- Job: carries the torque of a strain wave gear to the foot bracket of a powered ankle.
- Datum: the face that meets the bracket. Heights count toward the gear.
- Bracket: bore 28 mm, six M4 screws and one 4 mm dowel on a 37 mm circle.
- Pulley ring: bore 44 mm, from 2.3 to 6 mm.
- Lip seal: for a 55 mm shaft, from 7 to 12 mm.
- Bearing inner ring: bore 50 mm, from 13 to 21 mm. A disc with a 32.4 mm bore clamps it, with six M3 screws on a 42 mm circle.
- Gear cup: seat at 31 mm, pilot bore 16 mm, nine M4 screws on a 24 mm circle. It must run true within 0.02 mm.
- Load: 60 N m both ways, 68 N m in a fault, and 22 N m of tilting on the bearing.
- Grease on the gear's side, dust on the other.
- 30 a year.

Everything here is round and must run in line, so the hub is turned from 7075 aluminium. Gear pilot, bearing seat and seal track are cut in one chucking. The pilot has only 0.005 mm of play, which keeps the cup within its 0.02 mm.

The 55 mm seal track ends in a shoulder that stops the bearing at 13 mm. The face behind the bearing lies at 20.8 mm, 0.2 mm short of the ring, so the disc clamps the ring and not the hub.

At 68 N m each cup screw carries 68 / (9 x 0.012) = 630 N; its thread is 10.2 mm deep. A 24 mm bore from the bracket's side saves weight. It stops at 18 mm, and the cup's holes end at 19.7 mm before their drill points, so grease can't pass. The seal's lip runs on bare aluminium, so the track's wear is to be tested.

The part in build123d (millimetres):

```python
"""Output hub."""

from math import cos, radians, sin
from typing import NamedTuple
from build123d import *

PITCH = {2.5: 0.45, 3: 0.5, 4: 0.7, 5: 0.8, 6: 1}
LEAD_IN = 0.5
FIT = 0.04                           # play of a pilot, off the shaft
GEAR_FIT = 0.005                     # the same for the gear's pilots, which keep it running true within 0.02
PRESS = -0.02
DOWN = (Align.CENTER, Align.CENTER, Align.MAX)


class Holes(NamedTuple):
    """A pattern of like holes. Each place is a mouth, with its -Z pointing into the piece."""
    places: list
    d: float
    depth: float
    tap: float = 0
    thread: float = 0
    sink: float = 0
    counterbore: tuple = ()
    reamed: bool = False
    pointed: bool = False  # it ends in the drill's cone


def circle_of(radius, angles):
    """Points on a circle; angles count from +Y toward +X."""
    return [(radius * sin(radians(a)), radius * cos(radians(a))) for a in angles]


def from_above(points, z):
    return [Pos(x, y, z) for x, y in points]


def from_below(points, z):
    return [Pos(x, y, z) * Rot(180, 0, 0) for x, y in points]


def tapped(places, size, thread, depth=None):
    return Holes(places, size - PITCH[size], depth or thread, size, thread)


CUP_BOSS_D = 32
CUP_PILOT_D = 16
CUP_Z = 31
CUP_BOLTS = circle_of(12, range(0, 360, 40))
BEARING_BORE = 50
BEARING_Z = (13, 21)
SEAL_BORE = 55
INNER_NIP = 0.2
SPIGOT_D, SPIGOT_Z, PULLEY_SEAT_D, TRACK_Z = 28, -5, 44, 6
HUB_BORE, HUB_FLOOR, HUB_FACE, HUB_END = 24, 18, BEARING_Z[1] - INNER_NIP, 33.5
HUB_SEAT_D = BEARING_BORE + 0.008                          # k5
HUB_BOLT_R = 18.5
HUB_BOLTS, HUB_DOWEL = circle_of(HUB_BOLT_R, range(30, 360, 60)), circle_of(HUB_BOLT_R, [0])
DISC_BOLTS = circle_of(21, range(0, 360, 60))
HUB_PROFILE = [(0, HUB_FLOOR), (HUB_BORE / 2, HUB_FLOOR), (HUB_BORE / 2, SPIGOT_Z, LEAD_IN), ((SPIGOT_D - FIT) / 2, SPIGOT_Z, LEAD_IN),
               ((SPIGOT_D - FIT) / 2, 0), (PULLEY_SEAT_D / 2, 0, LEAD_IN), (PULLEY_SEAT_D / 2, TRACK_Z), (SEAL_BORE / 2, TRACK_Z, LEAD_IN),
               (SEAL_BORE / 2, BEARING_Z[0], LEAD_IN), (HUB_SEAT_D / 2, BEARING_Z[0]), (HUB_SEAT_D / 2, HUB_FACE, LEAD_IN),
               (CUP_BOSS_D / 2, HUB_FACE), (CUP_BOSS_D / 2, CUP_Z, 0.3),
               ((CUP_PILOT_D - GEAR_FIT) / 2, CUP_Z), ((CUP_PILOT_D - GEAR_FIT) / 2, HUB_END, LEAD_IN), (0, HUB_END)]
HUB_CUP_HOLES = tapped(from_above(CUP_BOLTS, CUP_Z), 4, 10.2, 11.3)
HUB_DISC_HOLES = tapped(from_above(DISC_BOLTS, HUB_FACE), 3, 6, 7)
HUB_BRACKET_HOLES = tapped(from_below(HUB_BOLTS, 0), 4, 9.2, 10.5)
HUB_DOWEL_HOLE = Holes(from_below(HUB_DOWEL, 0), 4 + PRESS, 7.5, reamed=True)


def drill(*patterns):
    """Cuts patterns of holes into the piece that is being built."""
    for holes in patterns:
        with Locations(*holes.places):
            Cylinder(holes.d / 2, holes.depth, align=DOWN, mode=Mode.SUBTRACT)
            if holes.tap:
                Cylinder(holes.tap / 2, holes.thread, align=DOWN, mode=Mode.SUBTRACT)
            if holes.sink:
                Cone(holes.d / 2, holes.sink / 2, (holes.sink - holes.d) / 2, align=DOWN, mode=Mode.SUBTRACT)
            if holes.counterbore:
                Cylinder(holes.counterbore[0] / 2, holes.counterbore[1], align=DOWN, mode=Mode.SUBTRACT)
            if holes.pointed:
                with Locations((0, 0, -holes.depth)):
                    Cone(0, holes.d / 2, 0.3 * holes.d, align=DOWN, mode=Mode.SUBTRACT)


def chamfered(profile):
    """The corners of a profile, with its chamfers cut."""
    corners = []
    for k, (r, z, *size) in enumerate(profile):
        here = Vector(r, z)
        neighbours = (profile[k - 1], profile[(k + 1) % len(profile)])
        corners += [here + (Vector(n[:2]) - here).normalized() * size[0] for n in neighbours] if size else [here]
    return [(p.X, p.Y) for p in corners]


def section(profile):
    """Half the section of a round piece."""
    with BuildSketch(Plane.XZ) as half:
        Polygon(*chamfered(profile), align=None)
    return half.sketch


with BuildPart() as hub:
    revolve(section(HUB_PROFILE), Axis.Z)
    drill(HUB_CUP_HOLES, HUB_DISC_HOLES, HUB_BRACKET_HOLES, HUB_DOWEL_HOLE)

result = hub.part
```
